A demolition robot's arm folds into a slot in the turret, and this part closes the slot's rear. Heights are from the deck, on which it stands. Two 3 mm slot walls, 280 mm apart over their outsides, end against its front face, as do two 12 mm arm supports with inner faces 81 mm from the middle, up to a height of 200 mm. A sheet cover overlaps its top and is held by two M6 screws at 797 mm, 90 mm to each side. Two receiver cables pass at 620 mm, 92 and 118 mm left of the middle, in grommets for 16 mm holes. A lifting eye at 710 mm, on a cross plate that also joins both walls, pulls up with about 15 kN. There is room up to 830 mm. The need is 120 a year.

This plate ties four others together, so it is one flat piece that they all butt against: 280 mm wide, flush with the walls' outsides, and 820 mm high. It is laser-cut from S235 and welded to the deck.

Lifting hardly loads it: the window near the foot leaves 170 × 6 mm, and 15 kN over that is 15 MPa. The 6 mm thickness comes from the welds, since thinner sheet would burn and warp where the 12 mm supports meet it.

The cover's screws go into self-clinching nuts in 8.75 mm holes, because nobody can hold a loose nut behind this plate once the turret is full. The two cable holes are 16 mm, for their grommets. Near the foot there is also a window of 110 × 80 mm with 25 mm corners.

The model, in CadQuery:

```python
"""Slot back, seen from the front: x to the robot's left, y up from the ground. The deck's top is at y = 630 (FLOOR)."""

import math
import cadquery as cq

CLINCH = 8.75
DECK_Z = 605
DECK_T = 25
FLOOR = DECK_Z + DECK_T
SLOT_X = 140
HOOD_DRAFT = 3
ROOF_R, ROOF_APEX = 6500, (400, 700, 1460)
SLOT_BACK = 312
BACK_T = 6
RECEIVER_LEADS = [(118, 1250), (92, 1250)]

SWEEP = math.tan(math.radians(HOOD_DRAFT))


def roof(x, y):
    return ROOF_APEX[2] + (ROOF_APEX[0] - x) * SWEEP - (y - ROOF_APEX[1]) ** 2 / 2 / ROOF_R


LID_TOP = roof(SLOT_X, SLOT_BACK)
LID_HOLES = [(x, LID_TOP - 35) for x in (-90, 90)]
top = LID_TOP - 12

window = (
    cq.Workplane("XY")
    .moveTo(0, 720)
    .rect(110, 80)
    .extrude(BACK_T)
    .edges("|Z")
    .fillet(25)
)

result = (
    cq.Workplane("XY")
    .moveTo(0, (FLOOR + top) / 2)
    .rect(2 * SLOT_X, top - FLOOR)
    .pushPoints(LID_HOLES)
    .circle(CLINCH / 2)
    .pushPoints(RECEIVER_LEADS)
    .circle(16 / 2)
    .extrude(BACK_T)
    .cut(window)
)
```
